- Rotor shaft of a servo motor, 6,000 rpm at most, 3,000 a year. Datum: the shoulder behind the drive end, rearward positive.
- Pulley: clamps on 38 k6 x 80, smooth, with an M12 centre thread. The belt pulls 2,000 N at -40; peak torque 41 Nm.
- Seal lip for 45 mm, between 1.5 and 8.5.
- Front bearing 45 x 100 x 25, from 14 to 39, fitted over the seal's track; a spring pushes it and the shaft rearward with 300 N.
- Rotor core and its two end discs: bore 45.04, from 48 to 120, bonded; the core has an inner key 8 wide and 2.5 high.
- Brake hub: bore 35, from 122 to 146, with a 10 x 8 x 18 key; holds 33 Nm without play.
- Rear bearing 25 x 52 x 15, from 183 to 198; it locates the shaft both ways.
- Encoder: 1:10 taper, 9.25 at its mouth at 202, drawn in by an M5 screw.

The diameters fall in steps from a 54 mm collar, so everything slides on from one end or the other, and the shaft is turned from C45 bar. Bending at the drive shoulder is 2,000 N x 40 mm on a 38 mm section, about 15 MPa, so a plain carbon steel is ample.

The collar, from 39 to 48 mm, stops the front bearing on one side and the rotor on the other. The seal's track is hardened and ground to 44.9 mm, so the bearing reaches its 45.01 mm seat without scraping it.

The core's keyway is 2.8 mm deep and runs out at the step to the brake's seat, so the sheets slide straight on. The brake's seat is 0.05 mm oversize for a shrink fit that takes the play out of the key. Circlip grooves follow the hub and the rear bearing, and a 31 mm waist ends in the shoulder that locates that bearing. The seats are ground between centres.

CAD program (FreeCAD, mm):

```python
"""Shaft."""

import FreeCAD as App
import Part
from FreeCAD import Vector
from math import radians, tan

PITCH = {3: 0.5, 4: 0.7, 5: 0.8, 6: 1.0, 8: 1.25, 12: 1.75}
SEAT_K5 = 0.01
FLANGE_T = 20
FRONT_BEARING, FRONT_BEARING_AT = (45, 100, 25), 14
HOUSING_L = 157
HOUSING_AT = FLANGE_T
SHIELD_AT = HOUSING_AT + HOUSING_L
REAR_BEARING, REAR_BEARING_AT = (25, 52, 15), 6
STACK_AT = 54
STACK_L = 60
CORE_BORE = 45
CORE_KEY = (8, 2.5)
DISC_T = 6
CORE_SPARE = 2  # of seat behind the rear disc, for the scatter of sheets and discs
SHAFT_D, SHAFT_END, SHAFT_THREAD, SHAFT_DRILL = 38, 80, 28, 35
SEAL_TRACK_D = 44.9  # h11 for the seal, and under the seat of the bearing that passes over it
COLLAR_D, HUB_SEAT_D, HUB_SHRINK, WAIST_D = 54, 35, 0.05, 31  # the brake's hub is shrunk on, H6/s6
HUB_AT, HUB_L = STACK_AT + STACK_L + DISC_T + CORE_SPARE, 24
HUB_KEY, HUB_KEYWAY_DEPTH = (10, 8, 18), 5  # DIN 6885 A
TAIL_END = 202
CIRCLIPS = {35: (33, 1.5, 1.6, 3.9), 25: (23.9, 1.2, 1.3, 3)}  # DIN 471: groove, thickness, groove width, ring width
TAPER_D, TAPER_L, TAIL_THREAD, TAIL_DRILL = 9.25, 11, 26, 30  # encoder taper 1:10


def revolved(points):
    """Half a section (r, z), revolved about z."""
    corners = [Vector(r, 0, z) for r, z in points]
    face = Part.Face(Part.makePolygon(corners + corners[:1]))
    return face.revolve(Vector(0, 0, 0), Vector(0, 0, 1), 360)


def keyway(start, end, width, floor, height):
    """A round-ended slot along z, from y = floor outward."""
    r = width / 2
    a, b = start + r, end - r
    edges = [
        Part.LineSegment(Vector(r, floor, a), Vector(r, floor, b)).toShape(),
        Part.Arc(Vector(r, floor, b), Vector(0, floor, end), Vector(-r, floor, b)).toShape(),
        Part.LineSegment(Vector(-r, floor, b), Vector(-r, floor, a)).toShape(),
        Part.Arc(Vector(-r, floor, a), Vector(0, floor, start), Vector(r, floor, a)).toShape(),
    ]
    return Part.Face(Part.Wire(edges)).extrude(Vector(0, height, 0))


def tap_drill(d):
    return round(d - PITCH[d] + 0.001, 1)


def blind_hole(d, depth, thread=0, thread_depth=0, point=True):
    """A drilled hole from z = 0 downward, tapped or not."""
    mouth = [(thread / 2, 0), (thread / 2, -thread_depth), (d / 2, -thread_depth)] if thread else [(d / 2, 0)]
    return revolved([(0, 0), *mouth, (d / 2, -depth), (0, -depth - 0.3 * d * point)])


def tapped(d, thread_depth, drill_depth, point=True):
    return blind_hole(tap_drill(d), drill_depth, d, thread_depth, point)


REAR_BEARING_X = SHIELD_AT + REAR_BEARING_AT
COLLAR_AT, CORE_SEAT_AT = FRONT_BEARING_AT + FRONT_BEARING[2], STACK_AT - DISC_T
TRACK_END, WAIST_AT = FRONT_BEARING_AT - 2, HUB_AT + HUB_L + 6
GROOVES = [(35, HUB_AT + HUB_L), (25, REAR_BEARING_X + REAR_BEARING[2])]  # seat, start
SEATS = [(SHAFT_D + SEAT_K5, -SHAFT_END, 0), (SEAL_TRACK_D, 0, TRACK_END), (FRONT_BEARING[0] + SEAT_K5, TRACK_END, COLLAR_AT), (CORE_BORE, CORE_SEAT_AT, HUB_AT),
         (HUB_SEAT_D + HUB_SHRINK, HUB_AT, WAIST_AT), (REAR_BEARING[0] + SEAT_K5, REAR_BEARING_X, TAIL_END)]  # ground: diameter, from, to
CORE_KEYWAY = (CORE_SEAT_AT + 1, CORE_KEY[1] + 0.3)  # start, depth
HUB_KEYWAY_AT = HUB_AT + HUB_L / 2
CENTRE_CONTOUR = [(8, -SHAFT_END), (6, 2 / tan(radians(30)) - SHAFT_END)]
TAPER_CONTOUR = [(TAPER_D / 2, TAIL_END), (TAPER_D / 2 - TAPER_L / 20 - 0.05, TAIL_END - TAPER_L - 1), (2.5, TAIL_END - TAPER_L - 1)]


def shaft_contour(stock=0.0):
    """(r, z) from the drive end to the tail, with grinding stock on the seats."""
    end, track, front, core, hub, rear = [d / 2 + stock for d, _, _ in SEATS]
    collar, waist = COLLAR_D / 2, WAIST_D / 2
    edge, lead = 0.4 + stock, 3 * (0.4 + stock)  # chamfers, across and along
    return [(end - 1 - stock, -SHAFT_END), (end, 1 + stock - SHAFT_END), (end, 0), (track - edge, 0), (track, lead), (track, TRACK_END), (front, TRACK_END + 1),
            (front, COLLAR_AT), (collar - 0.5, COLLAR_AT), (collar, COLLAR_AT + 0.5),
            (collar, CORE_SEAT_AT), (core, CORE_SEAT_AT), (core, HUB_AT - edge), (core - edge, HUB_AT), (hub, HUB_AT), (hub, WAIST_AT - lead), (hub - edge, WAIST_AT), (waist, WAIST_AT),
            (waist, REAR_BEARING_X), (rear, REAR_BEARING_X), (rear, TAIL_END - lead), (rear - edge, TAIL_END)]


part = revolved([(0, -SHAFT_END), *shaft_contour(), (0, TAIL_END)])
for seat, start in GROOVES:
    groove, _, width, _ = CIRCLIPS[seat]
    part = part.cut(revolved([(groove / 2, start), (seat, start), (seat, start + width), (groove / 2, start + width)]))
part = part.cut(keyway(CORE_KEYWAY[0], HUB_AT + CORE_KEY[0], CORE_KEY[0], CORE_BORE / 2 - CORE_KEYWAY[1], 5))
part = part.cut(keyway(HUB_KEYWAY_AT - HUB_KEY[2] / 2, HUB_KEYWAY_AT + HUB_KEY[2] / 2, HUB_KEY[0], HUB_SEAT_D / 2 - HUB_KEYWAY_DEPTH, 6))
part = part.cut(revolved([(0, -SHAFT_END), *CENTRE_CONTOUR, (0, CENTRE_CONTOUR[-1][1])]))
drive_thread = tapped(12, SHAFT_THREAD, SHAFT_DRILL)
drive_thread.Placement = App.Placement(Vector(0, 0, -SHAFT_END), App.Rotation(Vector(1, 0, 0), 180))
part = part.cut(drive_thread)
part = part.cut(revolved([(0, TAIL_END), *TAPER_CONTOUR, (0, TAPER_CONTOUR[-1][1])]))
part = part.cut(tapped(5, TAIL_THREAD, TAIL_DRILL).translated(Vector(0, 0, TAIL_END)))

result = part.removeSplitter()
Part.show(result)
```
